Make the body of a transfer cart's control box, 100 a year, for a dusty workshop. Datum is the middle of its underside, 155 mm behind the operator's face. It slides through an opening 444 mm wide onto two rails, with M8 bolts at x ±162 and 122 in front of and 38 behind the datum. These bolts also hold a 390 x 296 x 12 mm plate of electrics inside, which has four M4 screws at x ±115, 132 and 12 in front. The face carries five 22 mm devices, a 36 mm gauge and ten M16 glands; the back has sixteen M16 and two M25. A 340 x 105 mm door, 62.5 up, gives access to fuses. A separate lid closes top and sides, on M5 screws 18 up and 85 fore and aft. From 172 mm up, a frame member stands 315 mm behind the face.

Since the lid closes top and sides, the body can be one U of sheet: floor, face and back, with only low lips and the face's narrow flanges at the sides. It is laser-cut from 2 mm DC01 with nearly all its holes in the flat, then folded, side lips and flanges first. The open sides let a hand reach the wiring.

It is 310 deep, 5 short of the frame member. The back's glands sit 100 and 145 up, so their cables leave under that member.

On the face, devices and gauge share a row 223 up, with the front glands at 157. Below is a 300 x 85 opening, which the door overlaps by at least 10 all round.

The lips are 30 high and 210 long, with reliefs at their ends so the folds don't tear. Sheet of 2 mm is too thin for M5 threads, so lid and door screw into clinch nuts in 6.4 holes. The M8 bolts pass through the floor into the electrics' plate, so the floor is only clamped and needn't span under its weight.

A plain face is too weak for its stop button. With its sides and top free, only two strips 58 wide carry it beside the door's opening. A push of 100 N at 223 up then gives 100 x 203 / (116 x 2² / 6) = 262 MPa at the opening's foot, where DC01 yields at 140 to 280, and the button gives way by some 16 mm. So each side edge of the face has a 20 mm flange, folded back and relieved like the lips, from 10 to 240 up. Each flange takes an M5 clinch nut 200 up and 11 behind the face, where the lid is screwed to it.

The lid then holds both sides, and the face spans the 416 between them above the opening. The stop button is 74 from one side and 342 from the other, so the same push bends the face with 100 x 74 x 342 / 416 = 6080 N mm. Of its 143 height there, the holes leave 104: 6080 / (104 x 2² / 6) = 88 MPa. The button gives way by 100 x 74² x 342² / (3 x 210000 x 95 x 416) = 2.6 mm, or some 3 with the face's twist. This needs the lid: its designer is asked for a 5.5 hole in each side, 200 up and 11 behind the face, and an M5 x 8 screw in each.

The part in CadQuery (millimetres):

```python
"""Control box."""

import cadquery as cq

LENGTH = 2500
OVERHANG = 5
SKIN_Y = LENGTH / 2 - OVERHANG
BAND_T = 8
INNER_Y = SKIN_Y - BAND_T
PANEL_HOLE = 22.3  # IEC 60947-5-1 hole for 22 mm devices
BOX_RAIL_L = 330
BOX_BOLT_X = 162
BOX_BOLT_PITCH = 160
BOX_RAIL_Y = INNER_Y - BOX_RAIL_L / 2
BOX_W = 420
BOX_D = 310
BOX_H = 250
BOX_T = 2
BOX_SETBACK = 60
BOX_Y = -SKIN_Y + BOX_SETBACK + BOX_D / 2
DEVICE_Z, BUTTON_XS, SELECTOR_X, KEY_X, GAUGE_X, STOP_BUTTON_X = 223, (-176, -145), -76, -5, 65, 134
GAUGE_HOLE = 36.3
FRONT_GLAND_XS, FRONT_GLAND_Z = (-190, -163, -136, -50, -20, 10, 40, 127, 154, 181), 157
POWER_GLAND_XS, MOTOR_GLAND_X, POWER_Z = (-48, -18, 12, 42), 100, 145
SIGNAL_GLAND_XS, SIGNAL_Z = (-170, -142, -114, -86, -58, -30, 142, 170, -2, 26, 114, 86), 100
LID_SCREW_Y, LID_SCREW_Z = 85, 18
FLANGE_W, FLANGE_L = 20, 230  # at the face's side edges, halfway up the box
FLANGE_SCREW_Y, FLANGE_SCREW_Z = 11 - BOX_D / 2, 200  # here the lid holds the face against a push on the stop button
DOOR, DOOR_Z, DOOR_OPENING = (340, 105), 62.5, (300, 85)  # fuses, plugs and the relay's terminals are reached through it with a load on the cart's deck
DOOR_SCREW_X = (DOOR[0] + DOOR_OPENING[0]) / 4
GEAR_SCREWS = [(x, y) for x in (-115, 115) for y in (-132, -12)]
BOX_BOLTS = [(s * BOX_BOLT_X, -BOX_RAIL_Y - BOX_Y + k * BOX_BOLT_PITCH / 2) for s in (-1, 1) for k in (-1, 1)]
CLEAR = {3: 3.4, 4: 4.5, 5: 5.5, 6: 6.6, 8: 9, 10: 11, 12: 13.5, 16: 17.5}


def bent_section(plane, t, r, half, bottom, top):
    """The section of sheet bent to a U: its outer face runs at +-half and along the bottom."""
    outer = r + t
    return (
        plane.moveTo(-half, top)
        .lineTo(-half, bottom + outer)
        .tangentArcPoint((outer, -outer))
        .lineTo(half - outer, bottom)
        .tangentArcPoint((outer, outer))
        .lineTo(half, top)
        .lineTo(half - t, top)
        .lineTo(half - t, bottom + outer)
        .tangentArcPoint((-r, -r))
        .lineTo(outer - half, bottom + t)
        .tangentArcPoint((-r, r))
        .lineTo(t - half, top)
        .close()
    )


def sink(body, plane, d, depth, points):
    """Flat-bottomed holes that run from the plane, along its normal if depth is positive."""
    return body.cut(plane.pushPoints(points).circle(d / 2).extrude(depth))


FRONT = cq.Workplane("XZ", origin=(0, -BOX_D / 2, 0))
BACK = cq.Workplane("XZ", origin=(0, BOX_D / 2, 0))
FLOOR = cq.Workplane("XY")

FRONT_GLANDS = [(x, FRONT_GLAND_Z) for x in FRONT_GLAND_XS]
BACK_GLANDS = [(x, POWER_Z) for x in POWER_GLAND_XS] + [(x, SIGNAL_Z) for x in SIGNAL_GLAND_XS]
LARGE_GLANDS = [(s * MOTOR_GLAND_X, POWER_Z) for s in (-1, 1)]
DEVICES = [(x, DEVICE_Z) for x in (*BUTTON_XS, SELECTOR_X, KEY_X, STOP_BUTTON_X)]
DOOR_SCREWS = [(s * DOOR_SCREW_X, DOOR_Z) for s in (-1, 1)]
FLANK_SCREWS = [(-LID_SCREW_Y, LID_SCREW_Z), (LID_SCREW_Y, LID_SCREW_Z), (FLANGE_SCREW_Y, FLANGE_SCREW_Z)]

x, y, high, lip, tab = BOX_W / 2 - BOX_T, BOX_D / 2, BOX_H - BOX_T, 30, LID_SCREW_Y + 20

box = bent_section(cq.Workplane("YZ"), BOX_T, BOX_T, y, 0, high).extrude(x, both=True)
box = box.edges("|Y").edges(">Z").fillet(3)

# bend reliefs
box = box.cut(
    cq.Workplane("XY")
    .pushPoints([(-x, 0), (x, 0)])
    .box(8 * BOX_T, 2 * tab + 3 * BOX_T, BOX_T, centered=(True, True, False))
)
box = box.union(bent_section(cq.Workplane("XZ"), BOX_T, BOX_T, x, 0, lip).extrude(tab, both=True))

# bend reliefs of the face's flanges
box = box.cut(
    cq.Workplane("XY", origin=(0, -y, BOX_H / 2))
    .pushPoints([(-x, 0), (x, 0)])
    .box(8 * BOX_T, BOX_T, FLANGE_L + 3 * BOX_T, centered=(True, False, True))
)
box = box.union(
    bent_section(cq.Workplane("XY", origin=(0, 0, BOX_H / 2)), BOX_T, BOX_T, x, -y, FLANGE_W - y)
    .extrude(FLANGE_L / 2, both=True)
)

box = sink(box, FRONT, PANEL_HOLE, -BOX_T, DEVICES)
box = sink(box, FRONT, GAUGE_HOLE, -BOX_T, [(GAUGE_X, DEVICE_Z)])
box = sink(box, FRONT, 16.2, -BOX_T, FRONT_GLANDS)
box = sink(box, BACK, 16.2, BOX_T, BACK_GLANDS)
box = sink(box, BACK, 25.2, BOX_T, LARGE_GLANDS)
box = box.cut(
    cq.Workplane("XZ", origin=(0, -y, DOOR_Z))
    .rect(*DOOR_OPENING)
    .extrude(-BOX_T)
    .edges("|Y")
    .fillet(10)
)

# for M5 clinch nuts
box = sink(box, FRONT, 6.4, -BOX_T, DOOR_SCREWS)
box = box.cut(cq.Workplane("YZ").pushPoints(FLANK_SCREWS).circle(6.4 / 2).extrude(BOX_W / 2, both=True))

box = sink(box, FLOOR, CLEAR[4], BOX_T, GEAR_SCREWS)
box = sink(box, FLOOR, CLEAR[8], BOX_T, BOX_BOLTS)

result = box
```
